A swinging arm guides the rope of a patient hoist, and a contactless sensor reads its angle. Please design what holds the sensor; we need 20 a year.

Take the base plate's underside and the trolley's centre plane as datums.

- The arm's axis lies 58.5 below the plate, square to the centre plane. A magnet on the arm's end turns about that axis, with its face 29.2 from the centre plane.
- The sensor has a body of 22 x 20 and an M10 x 0.75 bush 6 long. The bush's end must face the magnet on the axis, 1.5 to 2 mm away.
- The base plate is 8 thick. It has two 4.5 holes, 56 from the centre plane and 10 either side of the axis. M4 x 12 screws come down through them.

No load but the sensor's weight and the trolley's shaking.

The air gap has to stay put while the trolley shakes, so I use a stout angle: 4 mm stainless 304, 36 wide, laser cut, bent once and left unplated. S235 would be cheaper, but it is magnetic: the leg's near face stands only 3.8 from the magnet, and its thread surrounds the sensor's bush, so mild steel there draws the field aside and can falsify the angle.

The leg's outer face stands 37 from the centre plane. The sensor's body seats there, and its 6 mm bush ends at 31, which leaves 1.8 to the magnet. The hole is threaded for the bush, so it needs no nut in that gap.

The leg runs 16 below the axis and backs the whole 22 mm body. The foot turns away from the arm and lies flat under the base plate. Its two M4 holes are threaded: a 12 mm screw passes 8 of plate and just fills the 4 mm foot. The screws can be turned from above, where nothing swings. Medium threadlocker keeps them and the sensor's bush from working loose.

The part in CadQuery (millimetres):

```python
"""Sensor bracket."""

import cadquery as cq

ROPE_Y = -70
WINCH_Z = -64
DRUM_D = 100
SHEAVE_PITCH = 89
ROPE_Z = WINCH_Z + DRUM_D / 2
DROP_Z = ROPE_Z - SHEAVE_PITCH / 2
POT_BRACKET_X = -37
POT_BRACKET_T = 4  # stainless 304, unplated: a magnetic steel would disturb the field that the sensor reads
POT_BRACKET_HOLES = ((-56, -80), (-56, -60))

x, t = POT_BRACKET_X, POT_BRACKET_T
end = POT_BRACKET_HOLES[0][0] - 9

bracket = (
    cq.Workplane("XZ")
    .moveTo(x + t, DROP_Z - 16)
    .lineTo(x + t, -2 * t)
    .tangentArcPoint((x - t, 0), relative=False)
    .lineTo(end, 0)
    .lineTo(end, -t)
    .lineTo(x - t, -t)
    .tangentArcPoint((x, -2 * t), relative=False)
    .lineTo(x, DROP_Z - 16)
    .close()
    .extrude(18, both=True)
)
bracket = (
    bracket.copyWorkplane(cq.Workplane("XY"))
    .pushPoints([(i, j - ROPE_Y) for i, j in POT_BRACKET_HOLES])
    .hole(4, t)  # M4, set with medium threadlocker
)
bracket = (
    bracket.copyWorkplane(cq.Workplane("YZ", origin=(x + t, 0, 0)))
    .pushPoints([(0, DROP_Z)])
    .hole(10, t)  # M10 x 0.75 for the sensor's bush, set likewise
)

result = bracket
```
